Two rear wheels carry a 60 kg load port, each trailing in a rocking fork (800 a year) that sets the port's height. From the axis of a fixed 11.9 mm axle, with 39.6 mm between its collars, the wheel's axis lies 42 mm to the rear at the same height; the wheel is 48 mm across and 20 mm wide and turns on a shoulder screw, 8 x 30 mm with an M6 thread, while an upright M8 jack screw bears on the fork 38 mm to the rear and 33 mm up. The fork swings 14° each way without touching the floor, takes 294 N at the wheel (60 x 9.81 / 2) and, when the port is hoisted, stops at 14° of droop on a fixed web, whose underside is 35.5 mm above the axle and whose rear edge is 15 mm behind it.

The fork must trail a wheel, take the jack screw above it and stop itself when hoisted. I mill it in one piece from 6061-T6 aluminium.

- **Width:** 39 mm leaves 0.3 mm a side between the collars. A 21 mm slot gives the wheel 0.5 mm a side and leaves 9 mm ears, one tapped M6, the other reamed for the 8 mm shoulder.
- **Bridge:** it is 7.5 mm thick and clears the wheel by 1.5 mm. The jack presses with 294 x 42 / 38 = 325 N; 325 x 21 / 4 = 1,706 N mm gives under 7 MPa. It starts 26 mm behind the axle, so that it passes the web's edge by about 1.6 mm when swung up.
- **Horn:** its 3 mm tip radius, centred 24 mm forward and 27.5 mm up, meets the web at 14° of droop.
- **Lower front corner:** rounded to 10 mm; left sharp, it would touch the floor with the wheel fully up.

The part in build123d (millimetres):

```python
"""Wheel fork."""

from build123d import *

LEFT, RIGHT, FRONT, BACK, DOWN, UP = (Vector(v) for v in ((-1, 0, 0), (1, 0, 0), (0, -1, 0), (0, 1, 0), (0, 0, -1), (0, 0, 1)))
FROM_TOP = (Align.CENTER, Align.CENTER, Align.MAX)


def facing(point, normal, x_dir=None):
    """A place whose z axis points along the normal."""
    return Plane(origin=point, x_dir=x_dir, z_dir=normal).location


PLATE_BACK = 6
WHEEL_D = 48
AXLE_Y = -60
AXLE_D = 12
WHEEL_Y = PLATE_BACK - WHEEL_D / 2  # as far back as the tool's wall allows
FORK_GAP = 21
FORK_EAR = 9
FORK_R = 12
FORK_TOP = 33
FORK_BRIDGE = (26, 7.5)
FORK_W, FORK_REACH = FORK_GAP + 2 * FORK_EAR, WHEEL_Y - AXLE_Y
FORK_HORN, FORK_HORN_R = (-24, 27.5), 3  # hoisted, the fork hangs with it on the rail's web


def drill(places, diameter, depth):
    with Locations(*places):
        Cylinder(diameter / 2, depth, align=FROM_TOP, mode=Mode.SUBTRACT)


def rounded(corners):
    """An outline through corners (u, v) or (u, v, radius)."""
    with BuildSketch() as outline:
        Polygon(*[corner[:2] for corner in corners], align=None)
        for u, v, radius in (corner for corner in corners if len(corner) == 3):
            fillet(outline.vertices().sort_by_distance((u, v, 0))[0], radius)
    return outline.sketch


r, end, (bridge, thick) = FORK_R, FORK_REACH + FORK_R, FORK_BRIDGE
nose, horn = FORK_HORN[0] - FORK_HORN_R, FORK_HORN[1] + FORK_HORN_R
with BuildPart() as fork:
    with BuildSketch(Plane.YZ):
        add(rounded([(-r, -r, 10), (end, -r, 10), (end, FORK_TOP, 2), (bridge, FORK_TOP, 2), (r + 4, r, 10), (nose + 9, r, 9), (nose + 9, horn, 2), (nose, horn, FORK_HORN_R), (nose, r, 10)]))
        Circle(AXLE_D / 2, mode=Mode.SUBTRACT)
    extrude(amount=FORK_W / 2, both=True)
    with BuildSketch(Plane.XY.offset(-r)):
        with Locations((0, r + 2)):
            RectangleRounded(FORK_GAP, end, 6.5, align=(Align.CENTER, Align.MIN))
    extrude(amount=r + FORK_TOP - thick, mode=Mode.SUBTRACT)
    drill([facing((0, FORK_REACH, 0), LEFT)], 8, FORK_W)  # the shoulder screw: reamed on the right, tapped on the left
    drill([facing((0, FORK_REACH, 0), RIGHT)], 6, FORK_W)

result = fork.part
```
